Design the hub on which a truck's rear wheel frame rocks about a fixed lengthwise pin.

Datum: the pin's axis, at the middle of the hub's length.

- Pin diameter 40 mm, held in two lugs whose inner faces are 145 mm apart.
- Two flanged plain bushes run on the pin: 44 mm outside, 38 mm deep, with flanges 2 mm thick that face the lugs.
- The frame's 30 mm side plate passes upright at 40 mm to the left of the axis; a 40 mm cross arm grips the hub at mid-length.
- Load: 14 kN upward. The driven wheel, 268 mm to the left and touching the floor 140 mm below, also pulls lengthwise with 3 kN.
- Swing ±1.2°, indoors, for the truck's life.
- The frame is welded, and both bushes must still line up.
- 100 a year.

The wheel's lengthwise pull tries to twist the hub on its pin, so the bushes should stand far apart. At 140 mm long the hub fills the gap between the lugs, less two flanges and 1 mm of play. The bushes' middles are then about 102 mm apart.

The harder-pressed bush takes 7 + 3 x 140 / 102 = 11 kN upright and 3 x 268 / 102 = 8 kN sideways, together 14 kN. Over 40 x 38 mm that is 9 MPa, which is light for a lined bush.

The hub is sawn from S355 hollow bar, which welds to the frame. Its 80 mm outside just touches the side plate. It leaves 18 mm of wall round the bushes.

The 44 mm seats are bored from both ends after welding, so distortion doesn't put them out of line. They are 39 mm deep, so the flange seats before the bush bottoms. A sharp mouth would catch the bend between the bush's sleeve and its flange, which then couldn't lie flat on the hub's end, so both mouths have a chamfer of 1.5 mm at 45°. Between them a 42 mm bore clears the pin.

The part in OpenSCAD (millimetres):

```openscad
// Rocker boss.

$fn = 96;

BOSS_D = 80;
BOSS_L = 140;
BOSS_BORE = 42;
ROCKER_BUSH_D = 44;
ROCKER_BUSH_L = 40;
MOUTH_CHAMFER = 1.5;  // clears the bend under the bush's flange


// A body of revolution about z from its (diameter, z) corners.
module turned(profile) {
    rotate_extrude()
        polygon([for (c = profile) [c[0] / 2, c[1]]]);
}


module rocker_boss() {
    end = BOSS_L / 2;
    floor_z = end - ROCKER_BUSH_L + 1;
    half = [
        [BOSS_BORE, floor_z],
        [ROCKER_BUSH_D, floor_z],
        [ROCKER_BUSH_D, end - MOUTH_CHAMFER],
        [ROCKER_BUSH_D + 2 * MOUTH_CHAMFER, end],
        [BOSS_D, end]
    ];
    turned(concat(half, [for (k = [len(half) - 1 : -1 : 0]) [half[k][0], -half[k][1]]]));
}


rocker_boss();
```
